- Links a palletizing robot's shoulder to its elbow, 1,150 mm apart. It swings from 25 degrees back to 70 forward.
- Datum: shoulder axis and the arm's mid-plane.
- Far side: reducer carrier, 230 mm across, face 155 mm from the mid-plane, twelve M12 at radius 92 mm. Its grease is fed through this part.
- Near side: bearing 60 x 110 x 34 mm on a neighbour's stub, 64 to 98 mm from the mid-plane; its outer ring must be free to slide 1 mm.
- Elbow: the forearm's boss, 114 mm wide, turns between two supports for an 80 mm shaft. Their outer faces are 108 mm from the mid-plane. A cap on the near one has two M10, 120 mm toward the shoulder, 35 mm either side.
- A 60 mm round buffer with an M12 stud sits in the rear of the foot, its base 138 mm behind the shoulder axis. A stop on the hub's far side meets another buffer at radius 178 mm, 64 degrees from the arm's line toward its front. With the arm 26 degrees forward, a 10 mm pin through the shoulder housing enters this stop at radius 191 mm and sets the axis' zero.
- Load: 7,840 Nm at peak. 200 a year.

Hub, bearing seat, fork and two stops would make a weldment of many pieces. At 200 a year a pattern pays, so this is one hollow sand casting in ductile iron.

The wall is 10 mm. At 430 mm from the shoulder the body is about 202 x 180 mm, and the drive's peak bends it to about 12 MPa, so sound casting sets the wall, not strength. The fork's slot is 124 mm wide and leaves 5 mm on each side of the forearm's boss.

The hub's floor is 43 mm thick, to take blind M12 threads and a grease passage. Thick bosses behind thin walls would freeze last and draw voids, so two drafted ribs inside the rear wall, 20 and 28 mm thick, feed the bearing's boss and the buffer's boss from the hub.

Pads carry 3 mm of stock. Both fork bores are finished in one pass, so the shaft runs straight, and the bearing's seat true to the carrier's. The seat runs 1 mm past the bearing's inner end, to let it float.

CAD program (CadQuery, mm):

```python
"""Lower arm."""

import math

import cadquery as cq

UP, DOWN = (0, 0, 1), (0, 0, -1)
PITCH = {3: 0.5, 4: 0.7, 5: 0.8, 6: 1, 8: 1.25, 10: 1.5, 12: 1.75, 16: 2}  # ISO 261 coarse


class Holes:
    """Like holes. kind: "plain", "tap" (drawn at the major diameter) or "ream"; at: their mouths."""

    def __init__(self, kind, d, at, depth, along=DOWN, blind=False, pitch=0):
        self.kind = kind
        self.d = d
        self.at = at
        self.depth = depth
        self.along = along
        self.blind = blind
        self.pitch = pitch  # of a fine thread


class Reducer:
    """A two-stage cycloidal reducer, with z from its output face."""

    def __init__(self, carrier_d, bolts):
        self.carrier_d = carrier_d
        self.bolts = bolts


def polar(radius, angle):
    return radius * math.cos(math.radians(angle)), radius * math.sin(math.radians(angle))


def on_posts(radius, *offsets):
    return [polar(radius, post + side * a) for post in (60, 180, 300) for a in offsets for side in (-1, 1)]


def level(points, z):
    return [(x, y, z) for x, y in points]


def grease_port(mouth, along, depth):
    """A passage, and the thread of its plug."""
    return [Holes("plain", GREASE_BORE, [mouth], depth, along), Holes("tap", 10, [mouth], PLUG_L + 2, along, True, pitch=PLUG_PITCH)]


ARM = 1150
SNUG = 0.02
STOCK, DRAFT, CAST_FILLET = 3, 1.5, 5  # castings
ZERO_PIN = 10  # a pin of this size, pushed through two reamed holes across a joint, sets that axis' zero
CLAMP_HOLE = 8  # for the screws that hold a large piece on the machine table
ARM_GEAR = Reducer(carrier_d=230, bolts=on_posts(92, 9, 27))
PLUG_PITCH, PLUG_L, GREASE_BORE = 1, 8, 6  # DIN 906 M10 x 1 plugs. New grease goes in on a reducer's output side, and drives the old out on its motor side
ARM_BUFFER = (70, 50, 80)
BUFFER_STUD = 12
RIB_R, RIB_HALF, RIB_ROOT, RIB_TOP, RIB_STOP = 178, 19, 75, 158, 226  # the hub's stop is a rib; it meets its buffer at RIB_STOP degrees from level rearward, over the top, with the arm 72 degrees forward
ARM_RIB = RIB_STOP - 90 - 72
ZERO_R = 191  # the shoulder housing's hole lies level with the axis; that in this arm's stop comes behind it at 26 degrees forward
OUTPUT_Y = 155  # output faces of both arm reducers
ELBOW_SEAL = (80, 100, 10)
FORK_HALF = 108
ELBOW_KEEPER_SCREWS = [(-120, -35), (-120, 35)]
KEEPER_R, KEEPER_TAIL = 68, 155  # the long blue cap at the elbow
ARM_ROWS = [(x, rear, front, -half, half, 6, 0) for x, rear, front, half in
            [(-200, -162, 222, 97), (80, -162, 214, 97), (165, -158, 188, 96), (260, -138, 132, 94), (330, -120, 103, 92), (430, -108, 94, 90),
             (650, -100, 90, 90), (800, -96, 89, 97), (930, -93, 88, 103), (1236, -86, 86, 103)]]
ARM_ENDS, ARM_WALL = (200, 86), 10
HUB_R, HUB_PILOT, HUB_WALL, HUB_ROOM_R = 130, 6, 43, 108  # where a reducer's carrier is bolted on
FOOT_BEARING, FOOT_FLOAT = (60, 110, 34), 1  # BS2-2212-2RS, pressed on the stub; its outer ring is free to slide by so much
FOOT_FACE, FOOT_BOSS_R, FOOT_BOSS_END, FOOT_OPENING_D = 100, 66, 57, 98  # the opening bears the core
STUB_SHOULDER = FOOT_FACE - 2
STUB_END = STUB_SHOULDER - FOOT_BEARING[2]
POCKET_D, POCKET_FLOOR, POCKET_BOSS, POCKET_WALL = 76, -138, 50, 22  # its buffer meets the rod behind this arm that moves the forearm, at 34 and at 132 degrees between arm and forearm
FEED_RIBS = [(20, (POCKET_FLOOR + POCKET_WALL - 2, 30), (0, FOOT_FACE)), (28, (POCKET_FLOOR + POCKET_WALL - 2, -20), (18 - HUB_ROOM_R, HUB_WALL - OUTPUT_Y - 2))]
FORK_GAP, FORK_FRONT, FORK_REAR, FORK_NECK = 62, 840, 945, 76  # half of the slot; where its floor meets front and rear
PRINT = 30  # core prints
ARM_CLAMP_HOLES = Holes("plain", CLAMP_HOLE, level([(420, 0), (700, 0)], 95), 190)
ARM_HOLES_FAR = [Holes("tap", 12, level(ARM_GEAR.bolts, -OUTPUT_Y), 29, UP, True), Holes("ream", ZERO_PIN, [(*polar(ZERO_R, ARM_RIB), -RIB_TOP)], 20, UP, True)]
POCKET_HOLES = [Holes("tap", BUFFER_STUD, [(0, POCKET_FLOOR, 0)], POCKET_WALL, (0, 1, 0))]
ARM_HOLES_NEAR = [Holes("tap", 10, [(ARM + x, y, FORK_HALF) for x, y in ELBOW_KEEPER_SCREWS], 22, blind=True)]
ARM_PORT_R, ARM_PORT_DEPTH = 75, 20  # grease in, through the hub to a planet's room
ARM_PORT = [Holes("plain", GREASE_BORE, [(ARM_PORT_R, 0, -OUTPUT_Y)], ARM_PORT_DEPTH + GREASE_BORE / 2, UP, True),
            *grease_port((HUB_R + 1, 0, ARM_PORT_DEPTH - OUTPUT_Y), (-1, 0, 0), HUB_R + 1 - ARM_PORT_R)]


def turn(profile, at=(0, 0)):
    """Revolves a profile about an upright axis."""
    return cq.Workplane("XZ", origin=(*at, 0)).polyline(profile).close().revolve(360, (0, 0, 0), (0, 1, 0))


def barrel(d, z0, z1, at=(0, 0)):
    """An upright cylinder from z0 to z1."""
    return cq.Workplane("XY", origin=(*at, min(z0, z1))).circle(d / 2).extrude(abs(z1 - z0))


def seat(d, mouth, floor, at=(0, 0), lead=1):
    """A bored seat with a lead-in at its mouth."""
    way = math.copysign(1, floor - mouth)
    return turn([(0, mouth), (d / 2 + lead, mouth), (d / 2, mouth + way * lead), (d / 2, floor), (0, floor)], at)


def beyond(z, way):
    """All that stands beyond z, to be faced off."""
    return cq.Workplane("XY", origin=(0, 0, z + way * 100)).box(4000, 4000, 200)


def drilled(*groups):
    """The holes to cut; a blind thread has three pitches of core hole under it."""
    holes = []
    for h in groups:
        pitch = h.pitch or PITCH.get(h.d, 0)
        for p in h.at:
            plane = cq.Plane(origin=p, normal=h.along)
            hole = cq.Workplane(plane).circle(h.d / 2).extrude(h.depth)
            if h.kind == "tap" and h.blind:
                hole = hole.union(cq.Workplane(plane).circle((h.d - pitch) / 2).extrude(h.depth + 3 * pitch))
            holes += hole.solids().vals()
    return cq.Workplane("XY").newObject(holes)


def cast_boss(radius, root, top, at=(0, 0)):
    """A drafted boss on the face at root."""
    foot = radius + abs(top - root) * math.tan(math.radians(DRAFT))
    return turn([(0, root), (foot, root), (radius, top), (0, top)], at)


def section(x, y0, y1, z0, z1, n, mid, slope):
    """The outline across X at x: y0 to y1 wide at height mid, z0 to z1 high, n its fullness. Both halves lean in from mid by slope, the draft."""
    y, half, edges = (y0 + y1) / 2, (y1 - y0) / 2, []
    for high in (z1 - mid, z0 - mid):
        lean = min(slope * abs(high), 0.6 * half)
        turns = [k * math.pi / 400 for k in range(401)]
        rise = [abs(math.sin(t)) ** (2 / n) if 0 < k < 400 else 0 for k, t in enumerate(turns)]
        fine = [cq.Vector(x, y + (half - lean * r) * math.copysign(abs(math.cos(t)) ** (2 / n), math.cos(t)), mid + high * r) for t, r in zip(turns, rise)]
        run = [0]
        for a, b in zip(fine, fine[1:]):
            run.append(run[-1] + (b - a).Length)
        points, i = [fine[0]], 0
        for k in range(1, 20):
            s = run[-1] * k / 20
            while run[i + 1] <= s:
                i += 1
            points.append(fine[i] + (fine[i + 1] - fine[i]) * ((s - run[i]) / (run[i + 1] - run[i])))
        points.append(fine[-1])
        ways = [cq.Vector(0, -lean, way * high).normalized() * (run[-1] / 20) for way in (1, -1)]
        edges.append(cq.Edge.makeSpline(points, tangents=ways, parameters=list(range(21)), scale=False))
    return cq.Wire.assembleEdges(edges)


def rounded(row, depth):
    """Rows that close an end over depth as a barrel about Z, which narrows at its tip for draft."""
    x, y0, y1, z0, z1, n, mid = row
    y, out = (y0 + y1) / 2, []
    for f in (0.12, 0.2, 0.3, 0.4, 0.5, 0.6, 0.7, 0.8, 0.87, 0.93, 0.97, 0.99, 1):
        high = 1 - (1 - f) ** 4 * 1.3
        out.append((x + depth * (1 - math.sqrt(1 - f * f)), y + (y0 - y) * f, y + (y1 - y) * f, mid + (z0 - mid) * high, mid + (z1 - mid) * high, n, mid))
    return out


def even(rows, count=40):
    """Rows at even steps, on curves that pass through the given ones and never overshoot them."""
    steps = [math.hypot(b[0] - a[0], max(abs(v - u) for u, v in zip(a[1:5], b[1:5]))) for a, b in zip(rows, rows[1:])]
    rates = [[(v - u) / h for u, v in zip(a, b)] for a, b, h in zip(rows, rows[1:], steps)]
    slopes = [rates[0], *([2 * p * q / (p + q) if p * q > 0 else 0 for p, q in zip(a, b)] for a, b in zip(rates, rates[1:])), rates[-1]]
    out = []
    for i in range(count):
        s, k = i * sum(steps) / (count - 1), 0
        while k < len(steps) - 1 and s > steps[k]:
            s, k = s - steps[k], k + 1
        t, h = s / steps[k], steps[k]
        out.append([(1 + 2 * t) * (1 - t) ** 2 * a + t * (1 - t) ** 2 * h * p + t * t * (3 - 2 * t) * b + t * t * (t - 1) * h * q for a, b, p, q in zip(rows[k], rows[k + 1], slopes[k], slopes[k + 1])])
    return out


def body(rows, start, end, wall=0):
    """A smooth solid along X through rows, closed by barrels of radius start and end; with wall, the room inside it."""
    near = lambda rows, k: (rows[max(k - 1, 0)], rows[min(k + 1, len(rows) - 1)])
    slope = lambda a, b, i: (b[i] - a[i]) / (b[0] - a[0])
    rows = [(r[0], *(r[i] + wall * math.hypot(1, slope(*near(rows, k), i)) * (1 if i % 2 else -1) for i in range(1, 5)), *r[5:]) for k, r in enumerate(rows)]
    first, last = (rows[0][0] + wall, *rows[0][1:]), (rows[-1][0] - wall, *rows[-1][1:])
    rows = even(rounded(first, start - wall) + rows[1:-1] + rounded(last, wall - end)[::-1])
    steep = [min(math.hypot(1, max(abs(slope(*near(rows, k), i)) for i in (1, 2))), 4) for k in range(len(rows))]
    return cq.Workplane(obj=cq.Solid.makeLoft([section(*r, math.tan(math.radians(DRAFT)) * s) for r, s in zip(rows, steep)]))


def keeper_outline(plane, grow=0):
    r, tail = KEEPER_R + grow, KEEPER_TAIL + grow
    return (
        plane.moveTo(0, -r)
        .threePointArc((r, 0), (0, r))
        .lineTo(12 - tail, r)
        .tangentArcPoint((-12, -12))
        .lineTo(-tail, 12 - r)
        .tangentArcPoint((12, -12))
        .close()
    )


def stop_rib(root, angle):
    """A rib that meets a buffer."""
    tip, half = RIB_R + ARM_BUFFER[0] / 2 + 3, RIB_HALF + 1
    return (
        cq.Workplane("XY", origin=(0, 0, -RIB_ROOT))
        .moveTo(root, -half)
        .lineTo(tip - 6, -half)
        .tangentArcPoint((6, 6))
        .lineTo(tip, half - 6)
        .tangentArcPoint((-6, 6))
        .lineTo(root, half)
        .close()
        .extrude(RIB_ROOT - RIB_TOP, taper=DRAFT)
        .rotate((0, 0, 0), (0, 0, 1), angle)
    )


def fork_slot(back=0):
    """All that lies beyond the sloping floor of the fork, or beyond a line so far behind it."""
    rise, wide, end = (FORK_REAR - FORK_FRONT) / 180, 90 + 2 * PRINT, ARM_ROWS[-1][0] + 2 * PRINT
    middle = (FORK_FRONT + FORK_REAR) / 2 - back
    return cq.Workplane("XY").polyline([(middle - rise * wide, wide), (middle + rise * wide, -wide), (end, -wide), (end, wide)]).close()


def feed_rib(thick, *crest):
    """A drafted rib on the inside of the foot's rear wall, with a rounded crest."""
    rear, sections = ARM_ROWS[0][1], []
    for y, z in crest:
        half = thick / 2 + abs(z - crest[0][1]) * math.tan(math.radians(DRAFT))
        sections.append(
            cq.Workplane("XY", origin=(0, 0, z))
            .moveTo(half, rear)
            .lineTo(half, y - CAST_FILLET)
            .tangentArcPoint((-CAST_FILLET, CAST_FILLET))
            .lineTo(CAST_FILLET - half, y)
            .tangentArcPoint((-CAST_FILLET, -CAST_FILLET))
            .lineTo(-half, rear)
            .close()
            .val()
        )
    return cq.Workplane(obj=cq.Solid.makeLoft(sections, True))


def lower_arm_skin():
    """The casting's outside, with stock on its pads."""
    pad = keeper_outline(cq.Workplane("XY", origin=(ARM, 0, FORK_GAP + 4)), 5).extrude(FORK_HALF + STOCK - FORK_GAP - 4, taper=DRAFT)
    return (
        body(ARM_ROWS, *ARM_ENDS)
        .union(cast_boss(HUB_R, -40, -OUTPUT_Y - HUB_PILOT - STOCK))
        .union(stop_rib(HUB_ROOM_R + 8, ARM_RIB))
        .union(cast_boss(FOOT_BOSS_R, FOOT_BOSS_END, FOOT_FACE + STOCK))
        .union(cast_boss(KEEPER_R - 8, -FORK_GAP - 4, -FORK_HALF - STOCK, (ARM, 0)))
        .union(pad)
    )


def lower_arm_core():
    """The room inside, the fork's slot and the cored holes, with their prints."""
    reach = FORK_HALF + STOCK + PRINT
    room = (
        body(ARM_ROWS, *ARM_ENDS, ARM_WALL)
        .cut(fork_slot(ARM_WALL + 3).extrude(200, both=True))
        .union(cast_boss(HUB_ROOM_R, -40, HUB_WALL - OUTPUT_Y))
        .cut(cq.Workplane("XZ", origin=(0, POCKET_FLOOR + POCKET_WALL, 0)).circle(POCKET_BOSS).extrude(2 * POCKET_BOSS))
        .cut(cast_boss(FOOT_BOSS_R, FOOT_FACE, FOOT_BOSS_END))
    )
    for rib in FEED_RIBS:
        room = room.cut(feed_rib(*rib))  # the core box rounds their roots to R5; drawn sharp
    room = (
        room.union(cast_boss(FOOT_OPENING_D / 2, 40, FOOT_FACE + STOCK + PRINT))
        .union(cq.Workplane("YZ", origin=(FORK_FRONT + 20, 0, 0)).circle(FORK_NECK / 2).extrude(130 / 2, both=True))
    )
    for way in (-1, 1):
        room = room.union(fork_slot().extrude(way * FORK_GAP, taper=DRAFT))
        room = room.union(cast_boss(ELBOW_SEAL[0] / 2 - STOCK - 3, way * 30, way * reach, (ARM, 0)))
    return room


def pocket_core():
    """Forms the buffer's pocket in the rear of the foot; it lies on the parting, with its print."""
    return (
        cq.Workplane("XZ", origin=(0, POCKET_FLOOR, 0))
        .circle(POCKET_D / 2)
        .extrude(POCKET_FLOOR - ARM_ROWS[0][1] + 2 * PRINT)
        .faces(">Y")
        .edges()
        .fillet(CAST_FILLET)
    )


part = (
    lower_arm_skin()
    .cut(lower_arm_core())
    .cut(pocket_core())
    .cut(beyond(-OUTPUT_Y - HUB_PILOT, -1))
    .cut(seat(ARM_GEAR.carrier_d, -OUTPUT_Y - HUB_PILOT, -OUTPUT_Y))
    .cut(barrel(2 * FOOT_BOSS_R + 2, FOOT_FACE, FOOT_FACE + 2 * STOCK))
    .cut(seat(FOOT_BEARING[1] + SNUG, FOOT_FACE, STUB_END - FOOT_FLOAT))
    .cut(beyond(FORK_HALF, 1))
    .cut(barrel(2 * KEEPER_R, -FORK_HALF, -FORK_HALF - 10, (ARM, 0)))
)
for way in (-1, 1):
    part = part.cut(seat(ELBOW_SEAL[0], way * FORK_HALF, 0, (ARM, 0)))

result = part.cut(drilled(ARM_CLAMP_HOLES, *ARM_HOLES_FAR, *ARM_HOLES_NEAR, *POCKET_HOLES, *ARM_PORT))
```
